At the head of a storage bed's welded base, a rail closes the top of each half frame between the spine rail and the side rail, which are 20 mm square tubes with their facing sides 760 mm apart. Measured from the spine end, short stubs hang from it at 120 and 640 mm and a post stands under it at 700 mm; each stub carries a rest for the lifting platform, and each rest is also riveted to the rail's foot-facing side at mid height, with two 4 mm blind rivets 14 mm apart, centred over the stub. One rest may take 1000 N, 28 mm in front of the rail's centre line, and 1200 rails are needed a year, for left and right halves.

I match the neighbours with a 20 x 20 x 1.5 tube, so that all faces are flush and the square-sawn ends weld straight on. The worst load is on the stub at 120: over the 690 to the post's near face it gives 1000 x 120 x 570 / 690 = 99 Nm. The section modulus is about 607 mm³, so the stress is 163 MPa. The load's offset also twists the tube, by 28 Nm, which adds only about 27 MPa of shear in a closed section. S355 leaves a fair margin; S235 would leave little for the welds.

The four rivet holes are 4.3, which leaves room for powder coat. They go through one wall only, at mid height, where bending stress is near zero. Both pairs lie 260 from the middle, so one rail, turned over, serves either half. It is sawn, drilled in a jig, welded in and coated with the frame.

CAD program (CadQuery, mm):

```python
"""Head rail. Its origin is the rail's middle: the spine end is at x = -380, and the foot of the bed lies towards -Y.
END_XS count from the spine rail's far side, 20 mm beyond the rail's spine end."""

import cadquery as cq

HALF_W = 800  # both halves together take a 1600 x 2000 mattress (EN 1334)
TUBE, TUBE_WALL, TUBE_R = 20, 1.5, 2
CROSS_L = HALF_W - 2 * TUBE
END_XS = (140, 660)
RIVET_HOLE = 4.3
RIVET_PITCH = 14


def rounded_bar(size, radius, length):
    return (
        cq.Workplane("YZ")
        .rect(size, size)
        .extrude(length / 2, both=True)
        .edges("|X")
        .fillet(radius)
    )


def straight_tube(length):
    bore = rounded_bar(TUBE - 2 * TUBE_WALL, TUBE_R - TUBE_WALL, length)
    return rounded_bar(TUBE, TUBE_R, length).cut(bore)


HEAD_RIVETS = [(x + d - HALF_W / 2, 0) for x in END_XS for d in (-RIVET_PITCH / 2, RIVET_PITCH / 2)]

drills = (
    cq.Workplane("XZ", origin=(0, -TUBE / 2, 0))
    .pushPoints(HEAD_RIVETS)
    .circle(RIVET_HOLE / 2)
    .extrude(-TUBE / 2)
)

rail = straight_tube(CROSS_L).cut(drills)

result = rail
```
